Needed: the rear half of a toy robot's right shoulder, 200,000 a year. The shoulder turns on the torso by hand, carries the arm and wears a round shield.

Datum: the shoulder axis and the robot's middle plane; x outward, y back, z up.
- Front half: meets at y = 0. Its 4.8 mm screw bosses end at (46.9, 10.2, −4.4) and (47, 0, 12). They take 2.3 × 8 mm tapping screws with 4.4 mm heads, driven from behind.
- Torso: a 2 mm wall whose outer face is at x = 33, with a 10.4 mm hole. It is split through the hole and closes from front and back. Behind the wall a 10 × 2 mm O-ring must be squeezed to 1.65 mm, to hold the pose.
- Upper arm: an 18 mm tube that starts at (44.5, 0, 0) and leaves downward, 28° outward. The front half's longer boss passes through it.
- Shield: has a socket about 9 mm across and 8 mm deep, centred on (59, 0, 12.5) and tilted 37° up from outward.
- The arm stays on under a 70 N pull, and may be turned round and round.

The torso's wall has to end up between the shoulder and a flange. Each shoulder half carries half of a flanged peg, so no separate peg has to be fastened, and the torso closes round it.

The peg is 10 mm across. Its flange, 15 mm across and 1.8 mm thick, begins 3.65 mm in: 2 mm for the wall and 1.65 mm for the squeezed ring. A 70 N pull shears the flange over π × 10 × 1.8 = 57 mm², about 1.2 MPa. The shoulder's flat side stays 0.4 mm off the torso, so only the joint rubs.

Half of a tapered post for the shield stands on the outside; the shield's socket then also ties the two halves together. Two screw wells end in sockets that centre the front half's bosses. An 18.4 mm opening lets the arm out.

The rest is a 1.8 mm shell, 18.5 mm deep. It is injection moulded in ABS and opens straight back, since peg, post and opening are all halved at the seam.

The part in build123d (millimetres):

```python
"""Right shoulder back. It is drawn as the left one, with x outward, and mirrored at the end: in the result, outward is -x."""

import math
from functools import cache
from build123d import *

WALL = 1.8
DRAFT, SHELL_DRAFT, END_DRAFT = 0.6, 1.5, 1.0
PLAY = 0.2
GLUE = 0.1
PILOT_D = 1.9
CLEAR_D = 2.6
BOSS_D = 4.8
WELL_D = 5
WELL_TUBE_D = 7.6
WELL_FLOOR = 1.6
LEAD_IN = 0.4
PEG_D, PEG_BORE, FLANGE_D, FLANGE_T, PEG_WALL, HUB_T = 10, 6, 15, 1.8, 2, 0.4
RING_ROOM = 1.65
CHEST_X = 33
ARM_X = 44.5
ARM_SPLAY = 28
ARM_D = 18
SHOULDER = ((-27, 37, 45, 3, 3, 3, 3), (-26, 33, 47, 13, 11, 3, 3), (-22.5, 30, 50.5, 20, 16, 3, 3), (-15, 29, 56.5, 23.5, 18.5, 3, 3), (-6, 29, 61.5, 23.5, 18.5, 3, 3), (1, 29, 62.5, 22.5, 18, 3, 3),
            (9, 30, 58, 20, 16, 3, 3), (15, 34.5, 53.5, 15, 12.5, 2.8, 2.8), (19, 38.5, 50, 8.5, 8, 2.5, 2.5), (20.5, 42, 47, 2.5, 2.5, 2.5, 2.5))  # z from the shoulder axis, x, depths
INSERT = ((-15, -1.2, 1.2, 1, 2.5, 2.6, 2.6), (-13.5, -2.8, 2.8, 1, 4, 2.6, 2.6), (-7, -4.8, 4.8, 1, 6, 2.6, 2.6), (3, -6, 6, 1, 6.5, 2.6, 2.6), (9.5, -6.2, 6.2, 1, 5.5, 2.6, 2.6), (13, -4.7, 4.7, 1, 4, 2.6, 2.6),
          (14.5, -1.5, 1.5, 1, 2.5, 2.6, 2.6))
SHIELD_AT, SHIELD_TILT, SHIELD_POST_D = (59, 12.5), 37, 9
INSERT_AT, INSERT_LEAN, INSERT_SLOPE, INSERT_PEGS = (42, 19, -1.5), 6, 9, (-8, 7)  # x, depth of its seat, z; degrees
ARM_PIN = 5
SHOULDER_SCREW = (47, 12)
CUT = Mode.SUBTRACT


def sin(degrees):
    return math.sin(math.radians(degrees))


def cos(degrees):
    return math.cos(math.radians(degrees))


def tan(degrees):
    return math.tan(math.radians(degrees))


def polar(centre, radius, degrees):
    return centre[0] + radius * cos(degrees), centre[1] + radius * sin(degrees)


def faired(rows, fine=16):
    """Many rows on curves that pass through the given ones and never overshoot them."""
    steps = [math.hypot(b[0] - a[0], max(abs(v - u) for u, v in zip(a[1:4], b[1:4]))) for a, b in zip(rows, rows[1:])]
    rates = [[(v - u) / h for u, v in zip(a, b)] for a, b, h in zip(rows, rows[1:], steps)]
    slopes = [rates[0], *([2 * p * q / (p + q) if p * q > 0 else 0 for p, q in zip(a, b)] for a, b in zip(rates, rates[1:])), rates[-1]]
    return [[(1 + 2 * t) * (1 - t) ** 2 * a + t * (1 - t) ** 2 * h * p + t * t * (3 - 2 * t) * b + t * t * (t - 1) * h * q for a, b, p, q in zip(rows[k], rows[k + 1], slopes[k], slopes[k + 1])]
            for k, h in enumerate(steps) for t in (i / fine for i in range(fine))] + [list(rows[-1])]


def between(rows, value, column=0):
    """The row at which that column has the value."""
    a, b = next(((a, b) for a, b in zip(rows, rows[1:]) if value <= b[column]), rows[-2:])
    t = min(max((value - a[column]) / (b[column] - a[column]), 0), 1)
    return [u + t * (v - u) for u, v in zip(a, b)]


def inset(rows, wall, shut):
    """The rows of the surface that lies one wall inside (outside, if negative). An end that isn't shut runs on, so that it stays open."""
    first, last = (rows[0][0] + (wall if shut[0] else -1), rows[-1][0] - (wall if shut[1] else -1))
    out, pick = [], min if wall > 0 else max
    for k in range(161):
        x = first + (last - first) * (1 - cos(k * 180 / 160)) / 2
        ball = [(between(rows, x + wall * cos(a)), wall * sin(a)) for a in range(0, 181, 10)]
        y0, y1, high = (way * pick(way * r[i] - gap for r, gap in ball) for i, way in ((1, -1), (2, 1), (3, 1)))
        out.append([x, y0, y1, max(high, 0.4), between(rows, x)[4]])
    return out


def section(x, y0, y1, high, n, side, past, tilt):
    """Half of a superellipse across X (n: 2 an ellipse, 5 nearly square), leaning in from the parting by the draft."""
    y, half, high = (y0 + y1) / 2, (y1 - y0) / 2, high + past
    lean, points = tan(SHELL_DRAFT) * high, []
    for k in range(17):
        c, s = cos(k * 180 / 16), abs(sin(k * 180 / 16))
        r = (abs(c) ** n + s ** n) ** (-1 / n)
        points.append(Vector(x + tilt * (high * s * r - past), y + (half - lean * s * r) * c * r, side * (high * s * r - past)))
    ways = [Vector(way * tilt * high, -lean, way * side * high) * (math.pi / 16) for way in (1, -1)]
    return Wire([Edge.make_spline(points, ways, parameters=list(range(17)), scale=False), Edge.make_line(points[-1], points[0])])


@cache
def skin(table, side, wall=0.0, shut=(True, True), count=22):
    """Half of a sculpted body along X, on one side of z = 0, through rows (x, y0, y1, below, above, n below, n above).
    With a wall: the room inside it, which reaches past the parting. With a negative wall: the level of a raised panel."""
    rows = faired([(*r[:3], r[3 + (side > 0)], r[5 + (side > 0)]) for r in table])
    rows = inset(rows, wall, shut) if wall else rows
    run = 0
    for a, b in zip([rows[0], *rows], rows):
        run += math.hypot(b[0] - a[0], max(abs(v - u) for u, v in zip(a[1:4], b[1:4])))
        b.append(run)
    picked = [between(rows, run * k / (count - 1), 5) for k in range(count)]
    middle, reach = (rows[0][0] + rows[-1][0]) / 2, (rows[-1][0] - rows[0][0]) / 2
    return Solid.make_loft([section(*r[:5], side, 0.3 * (wall > 0), tan(END_DRAFT) * (middle - r[0]) / reach) for r in picked])


def outline(points):
    """A face through points (u, v); (u, v, r) rounds that corner, and (u, v, "arc") is a point on an arc between its neighbours."""
    with BuildSketch() as face:
        with BuildLine():
            for a, b, c in zip(points, [*points[1:], points[0]], [*points[2:], *points[:2]]):
                if b[2:] == ("arc",):
                    ThreePointArc(a[:2], b[:2], c[:2])
                elif a[2:] != ("arc",):
                    Line(a[:2], b[:2])
        make_face()
        for u, v, *round_ in points:
            if round_ and round_[0] != "arc":
                fillet(face.vertices().sort_by_distance((u, v, 0))[0], round_[0])
    flat = face.face()
    return flat if flat.normal_at().Z > 0 else -flat


def prism(plane, points, start, end, draft=DRAFT):
    """An outline (or a face), drawn at the height start over the plane and extruded to end; it narrows on the way by the draft."""
    face = points if isinstance(points, Face) else outline(points)
    face = plane.offset(start) * (face if end > start else -face)
    way = plane.z_dir * (end - start)
    if not draft:
        return Solid.extrude(face, way)
    top = face.outer_wire().offset_2d(-way.length * tan(draft), kind=Kind.INTERSECTION)
    return Solid.make_loft([face.outer_wire(), Pos(way) * top], ruled=True)


def rect(u0, u1, v0, v1, r=0):
    return [(u, v, r) if r else (u, v) for u, v in ((u0, v0), (u1, v0), (u1, v1), (u0, v1))]


def rod(plane, at, d, start, end, draft=0.0):
    """A round boss or core pin along the plane's normal, d across at start, narrowing toward end by the draft."""
    base = Plane(plane.from_local_coords((*at, start)), x_dir=plane.x_dir, z_dir=plane.z_dir * (1 if end > start else -1))
    length = abs(end - start)
    return Solid.make_cone(d / 2, d / 2 - length * tan(draft), length, base) if draft else Solid.make_cylinder(d / 2, length, base)


def turned(plane, profile, degrees=360):
    """A profile of (radius, height) revolved about the plane's normal, starting from its x direction."""
    return plane * Solid.revolve(Plane.XZ * outline(profile), degrees, Axis.Z)


def bore(plane, at, d, start, end, leads=(1, 1), land=0.0):
    """A straight hole along the plane's normal, with a lead-in at its start, its end or both. With a land, it is straight so far each side of its middle and drafted beyond."""
    length, r = abs(end - start), d / 2
    first, last = (LEAD_IN * lead for lead in leads)
    mouth = r + (length / 2 - land - LEAD_IN) * tan(SHELL_DRAFT) * bool(land)
    waist = [(r, length / 2 + s * land) for s in (-1, 1) if land]
    profile = [(0, 0), (r + first, 0), *([(mouth, first)] if first else []), *waist, *([(mouth, length - last)] if last else []), (r + last, length), (0, length)]
    return turned(joint(plane, at, start, 1 if end > start else -1), profile)


def within(shape, *tools):
    """What the tools have in common with the shape."""
    return [solid for tool in tools if (common := shape & tool) for solid in common.solids()]


def hollow(room, *inside, beyond=None):
    """Shells the part being built, and leaves its bosses and ribs standing. Beyond that plane they stand out of the shell."""
    add(room.cut(*inside) if inside else room, mode=CUT)
    if beyond and (proud := within(prism(beyond, rect(-300, 300, -300, 300), 0, 60, 0), *inside)):
        add(proud)


def pierced(shell, openings):
    with BuildPart() as part:
        add(shell)
        add(list(openings), mode=CUT)
    return part.part


O = (0, 0)


def joint(plane, at, height, way=1):
    return Plane(plane.from_local_coords((*at, height)), x_dir=plane.x_dir, z_dir=plane.z_dir * way)


def boss(at, length=40):
    return rod(at, O, BOSS_D, 0, -length, -DRAFT)


def pilot(at, depth=8):
    return rod(at, O, PILOT_D, 1, -depth, DRAFT)


def well(at, length=30, socket=1):
    return rod(at, O, WELL_TUBE_D, -socket, length, -DRAFT)


def well_bores(at, socket=1, length=30):
    """The room for the screw's head, and the socket that centres the other half's boss."""
    return [rod(at, O, WELL_D, WELL_FLOOR, length, -DRAFT), *([bore(at, O, BOSS_D + PLAY, 0, -socket, (0, 1))] if socket else [])]


def screw_hole(at):
    return rod(at, O, CLEAR_D, -0.5, WELL_FLOOR + 0.5)


def half_peg(plane, hub):
    """Half of a friction joint's peg, on the plane's +y side: it stands on z = 0, and its hub reaches back by hub."""
    neck, rim, lean = PEG_WALL + RING_ROOM, FLANGE_D / 2, 0.1  # the faces are coned for draft
    return turned(plane, [(0, -hub), (rim, -hub), (rim, -lean), (PEG_D / 2, 0), (PEG_D / 2, neck), (rim, neck + lean), (rim, PEG_END - 0.5), (rim - 0.4, PEG_END - lean), (0, PEG_END + 1.5 * lean)], 180)


FRONT = Plane.XZ  # (x, z); heights run forward
SIDE = Plane.YZ  # (y, z); heights run to the robot's left
UPRIGHT = Plane((0, 0, 0), x_dir=(0, 0, 1), z_dir=(0, 1, 0))  # a skin along z that parts front from back
PEG_END = PEG_WALL + RING_ROOM + FLANGE_T
SHOULDER_JOINTS = [joint(FRONT, polar((ARM_X, 0), ARM_PIN, ARM_SPLAY - 90), -ARM_D / 2 - 1.2, -1), joint(FRONT, SHOULDER_SCREW, 0, -1)]
SHIELD_PLANE = Plane((SHIELD_AT[0], 0, SHIELD_AT[1]), x_dir=(sin(SHIELD_TILT), 0, -cos(SHIELD_TILT)), z_dir=(cos(SHIELD_TILT), 0, sin(SHIELD_TILT)))
INSERT_PLANE = Plane((INSERT_AT[0], -INSERT_AT[1], INSERT_AT[2]), x_dir=(sin(INSERT_LEAN), 0, cos(INSERT_LEAN)), z_dir=(0, -1, 0))
INSERT_SEAT = Plane.XY.rotated((0, INSERT_SLOPE, 0))


def insert_pocket(grow, depth):
    """The teardrop recess in the shoulder's front."""
    edge = [(x - grow * (x == INSERT[0][0]) + grow * (x == INSERT[-1][0]), y1 + grow) for x, _, y1, *_ in INSERT]
    seat = INSERT_PLANE * Pos(0, 0, -depth) * INSERT_SEAT.location
    with BuildSketch() as face:
        with BuildLine():
            Spline(*edge, *((x, -y) for x, y in reversed(edge)), periodic=True)
        make_face()
    floor = seat * face.face()
    return Solid.make_loft([floor.outer_wire(), (seat * Pos(-12 * tan(INSERT_SLOPE), 0, 12) * scale(face.face(), 1.06, mode=Mode.PRIVATE)).faces()[0].outer_wire()])


def post_radius(height):
    """The post on which a shield is cemented."""
    return SHIELD_POST_D / 2 - height * tan(DRAFT)


def insert_peg(plane, u, grow, past):
    """A taper peg of the insert, or its hole."""
    return rod(plane, (u, 0), 2.7 + grow, 9, -3.3 - past - u * tan(INSERT_SLOPE), DRAFT)


@cache
def shoulder_shell(side):
    """Front (-1) or back (1), with half of the peg and half of the shield's post."""
    def inner_face(x):
        return prism(Plane.XY, [(x, 0), (x + 30 * tan(DRAFT), 30), (20, 30), (20, -30), (x + 30 * tan(DRAFT), -30)], -40, 30, 0)
    peg = Plane((CHEST_X, 0, 0), x_dir=(0, 0, side), z_dir=(-1, 0, 0))
    post = Plane(SHIELD_PLANE.origin, x_dir=SHIELD_PLANE.x_dir * side, z_dir=SHIELD_PLANE.z_dir)
    with BuildPart() as part:
        add(UPRIGHT * skin(SHOULDER, side))
        add(inner_face(CHEST_X + HUB_T), mode=CUT)
        add([half_peg(peg, 1.2), turned(post, [(0, -6), (post_radius(-6), -6), (post_radius(7.5), 7.5), (post_radius(8) - 0.5, 8), (0, 8.1)], 180)])
        room = UPRIGHT * skin(SHOULDER, side, WALL) - inner_face(CHEST_X + HUB_T + WALL)
        if side < 0:
            add(insert_pocket(PLAY, 0), mode=CUT)
            pin, screw = SHOULDER_JOINTS
            sockets = [rod(INSERT_PLANE, (u, 0), 5.2, -5 - u * tan(INSERT_SLOPE), 3, -DRAFT) for u in INSERT_PEGS]
            hollow(room - insert_pocket(WALL + PLAY, WALL), boss(pin), boss(screw), prism(pin, rect(-0.6, 4.5, -0.6, 0.6), -ARM_D - 1.5, -40, -DRAFT), *sockets, beyond=FRONT.reverse())
            add([pilot(pin, 20), pilot(screw, 10), *(insert_peg(INSERT_PLANE, u, GLUE, 0.5) for u in INSERT_PEGS)], mode=CUT)
        else:
            hollow(room, *map(well, SHOULDER_JOINTS), beyond=FRONT)
            add([tool for at in SHOULDER_JOINTS for tool in well_bores(at)], mode=CUT)
    return part.part


UPPER_ARM_PLANE = Plane((ARM_X, 0, 0), z_dir=(sin(ARM_SPLAY), 0, -cos(ARM_SPLAY)))


def shoulder_openings(side):
    tools = [rod(UPPER_ARM_PLANE, O, ARM_D + 2 * PLAY, 8.5, 40), rod(Pos(0, -1, 0) * UPPER_ARM_PLANE, O, ARM_D, 14, 40), rod(SIDE, O, PEG_BORE / 2, CHEST_X - PEG_END - 1, CHEST_X + 3)]
    return tools if side < 0 else [*tools, *map(screw_hole, SHOULDER_JOINTS)]


@cache
def make_left_shoulder_back():
    return pierced(shoulder_shell(1), shoulder_openings(1))


piece = make_left_shoulder_back()

with BuildPart() as part:
    add(piece)
    mirror(about=Plane.YZ, mode=Mode.REPLACE)

result = part.part
```
